In a condiment caddy, a low bay for salt and pepper adjoins a taller bay, and four of these parts form the fence between them. Each stands on a 3 mm floor wire whose top is 5.95 mm above the table and which settles 0.55 mm in later welding. It holds two 3.8 mm rim wires that run one above the other, centred 47 and 69 mm above the table, both on the same side of it. A 200 g shaker may knock against the lower rim, taken as 6 N on one post. Nothing may stand above the upper rim, where hands reach in. The yearly need is 120,000.

Both rims lie on one side and in one vertical plane, so a straight upright touches both and needs no bend. I take 3 mm C10C wire, equal to the floor wire it stands on, so the butt weld heats both alike. Held at the floor and at the upper rim, it sees 6 × 41 × 22 / 63 = 86 N·mm from the knock, or 32 MPa.

It is straightened from coil and cut to 65.95 mm. The butt weld uses up 0.5 mm and the floor wire settles 0.55 mm, which puts the tip at 70.85 mm, just under the upper rim's top at 70.9 mm. The foot is cut square for the weld. Only the top edge has a chamfer, 0.4 mm, because only that end stays free.

CAD program (FreeCAD, mm):

```python
"""Shaker post, as cut. Its foot is at z = 0, which is 5.95 mm above the table, on top of the floor wire (a long rib)."""

import FreeCAD as App
import Part
from FreeCAD import Vector

RIB_D = 3                               # ribs and posts
CHAMFER = 0.4                           # on the ends that stay free
UPSET = 0.5                             # length that an end loses on the side of another wire
BITE = 0.05                             # in the jig
SINK = RIB_D / 5                        # in welding
RIM_Z = 69
TIP = 1.8                               # uprights run on past their weld, and end about level with the top of the rim
LONG_TIP = TIP + SINK                   # on the long ribs and their posts, which settle
CROSS_Z = RIB_D / 2                     # the cross ribs lie on the table
LONG_Z = CROSS_Z + RIB_D - BITE         # the long ribs lie on them
FLOOR_Z = LONG_Z + RIB_D / 2
SHAKER_POST_L = RIM_Z + LONG_TIP + UPSET - FLOOR_Z
length = SHAKER_POST_L

post = Part.makeCylinder(RIB_D / 2, length)
top_edges = [e for e in post.Edges if e.BoundBox.ZMin > length / 2]
post = post.makeChamfer(CHAMFER, top_edges)

result = post
Part.show(result)
```
